- One of six alternating poles inside the cup of an outer-rotor fan motor; 120,000 a year.
- Datum: rear end of the stator core, z = 0, front at +z.
- Stator core: 84 mm across, z = 0 to 50. Running gap 0.5 to 0.8 mm.
- Cup: smooth steel bore, 96.32 mm across, straight up to z = 55.9. The nearest fixed face behind lies at z = -8.1.
- Hall sensors at 40.2 mm radius, z = -5.1 to -2.1, must sense each pole's passing.
- The six together give 1.9 N·m at starting; 2,000 rpm.
- Motor warm, outside air down to -25 °C.

Ferrite suits this place: there is room for a thick magnet, it doesn't rust, and it can be pressed and fired in quantity. Only the two arcs are ground, since only they set the gap and the glue line.

The inner radius of 42.7 mm leaves 0.7 mm to the stator. The outer radius of 48.11 mm leaves 0.05 mm for glue, so the magnet is 5.4 mm thick. Rotation presses it against the cup. The glue therefore carries little more than torque: 1.9/0.048/6 = 7 N a magnet.

At 58 mm it is longer than the core. It overhangs by 5 mm at the rear, where the sensors read it directly, and by 3 mm in front. Each segment spans 55° of its 60°, which leaves gaps for fitting. The long edges and the inner arcs are chamfered, because brittle ferrite chips at sharp edges.

CAD program (FreeCAD, mm):

```python
"""Magnet. Here z = 0 is its own rear end, which lies at z = -5 from the brief's datum; +z is the front, and the Z axis is the motor's."""

import FreeCAD as App
import Part
from FreeCAD import Vector

CUP_R = 51.2
CUP_T = 3.04
MAGNET_SPAN = 55
MAGNET_L = 58
AIR_GAP = 0.7
GLUE = 0.05
STACK_R = 42

stock = 0

inner, outer = STACK_R + AIR_GAP - stock, CUP_R - CUP_T - GLUE + stock
profile = Part.Face(Part.makePolygon([
    Vector(inner, 0, 0),
    Vector(inner, 0, MAGNET_L),
    Vector(outer, 0, MAGNET_L),
    Vector(outer, 0, 0),
    Vector(inner, 0, 0),
]))
profile.rotate(Vector(0, 0, 0), Vector(0, 0, 1), -MAGNET_SPAN / 2)
magnet = profile.revolve(Vector(0, 0, 0), Vector(0, 0, 1), MAGNET_SPAN)

# The four upright corners
uprights = [e for e in magnet.Edges if e.BoundBox.ZLength > MAGNET_L / 2]
magnet = magnet.makeChamfer(0.8 + stock, uprights)

# The inner arc at each end
arcs = [e for e in magnet.Edges
        if isinstance(e.Curve, Part.Circle) and abs(e.Curve.Radius - inner) < 0.001]
magnet = magnet.makeChamfer(0.6 + stock, arcs)

result = magnet
Part.show(result)
```
